- Clear cover over the display of a hand-held instrument. Small lamps on a circuit board show through it, and two keys pass through it.
- Datum: the housing's outer face, at the middle of the display opening.
- Opening: 20 mm wide and 19.4 mm high, in a 2 mm wall. The wall curves back toward the left and right: at the opening's sides its outer face is 0.38 mm behind the datum, and 1 mm beyond them its inner face is 2.5 mm behind. It is split down the middle between two half shells, which close round this part. Ribs stand 4.1 mm behind the datum.
- Keys: 6 mm across, 4.5 mm to either side of the middle and 3.5 mm below it. Each has a rim 7.4 mm across, whose upper face is 2.1 mm behind the datum. This part must keep the keys in, with 0.4 mm of play above the rims so that none is held down.
- Board: front face 7.5 mm behind the datum.
- Pressed by thumbs, wiped with 70% ethanol, dropped from 0.9 m.
- Quantity: 20,000 a year.

It must be clear and survive a 0.9 m fall, so it is moulded in polycarbonate. Ethanol can craze that plastic under stress, so wiping is to be tested. The window is held loosely, without screws or snaps that would strain it.

The body is 19.8 x 19.2 mm, 0.1 mm clear of the opening on each side. Behind it a flange of 22.2 x 21.6 mm is too large to pass, so the closing shells trap it in front of their ribs. The flange is out of sight and takes the mould's gate.

The front lies 0.3 mm below the housing's face at the middle, which leaves its left and right edges 0.08 mm proud of the curved housing, and is 1.4 mm thick. Its back is hollowed 2.3 mm deep. That keeps the plastic even, and makes room for the keys' rims with the 0.4 mm of play asked.

Two 6.3 mm holes guide the 6 mm keys with 0.15 mm a side. They are smaller than the 7.4 mm rims, so the keys cannot fall out.

The model, in CadQuery:

```python
"""Window."""

import math
import cadquery as cq

DRAFT = 0.6
PLAY = 0.1
SLOPE = math.tan(math.radians(DRAFT))
WINDOW_W, WINDOW_H, WINDOW_Z, WINDOW_T, WINDOW_LAP, WINDOW_SEAT = 20, 19.4, -0.3, 1.4, 1.2, -2.6
KEYS = [(-4.5, -3.5), (4.5, -3.5)]
KEY_D = 6
UP = (True, True, False)


def turned(*profile):
    """A profile of (radius, z), revolved about z."""
    return cq.Workplane("XZ").polyline(profile).close().revolve(360, (0, 0, 0), (0, 1, 0))


def post(d, top, length):
    """A round boss or core pin, d across at z = top, with draft to its root."""
    return turned((0, top), (d / 2, top), (d / 2 + abs(length) * SLOPE, top - length), (0, top - length))


wide, high, back = WINDOW_W - 2 * PLAY, WINDOW_H - 2 * PLAY, WINDOW_SEAT - WINDOW_T


def block(inset):
    """The window's tapered block, drawn in by inset at the sides and top."""
    return (
        cq.Workplane("XY", origin=(0, 0, back))
        .rect(wide - 2 * inset, high - 2 * inset)
        .extrude(WINDOW_Z - back - inset, taper=1)
    )


window = (
    cq.Workplane("XY", origin=(0, 0, back))
    .box(wide + 2 * WINDOW_LAP, high + 2 * WINDOW_LAP, WINDOW_T, centered=UP)
    .union(block(0))
    .cut(block(WINDOW_T))
)
for x, y in KEYS:
    window = window.cut(post(KEY_D + 0.3, WINDOW_Z, WINDOW_T).translate((x, y, 0)))

result = window
```
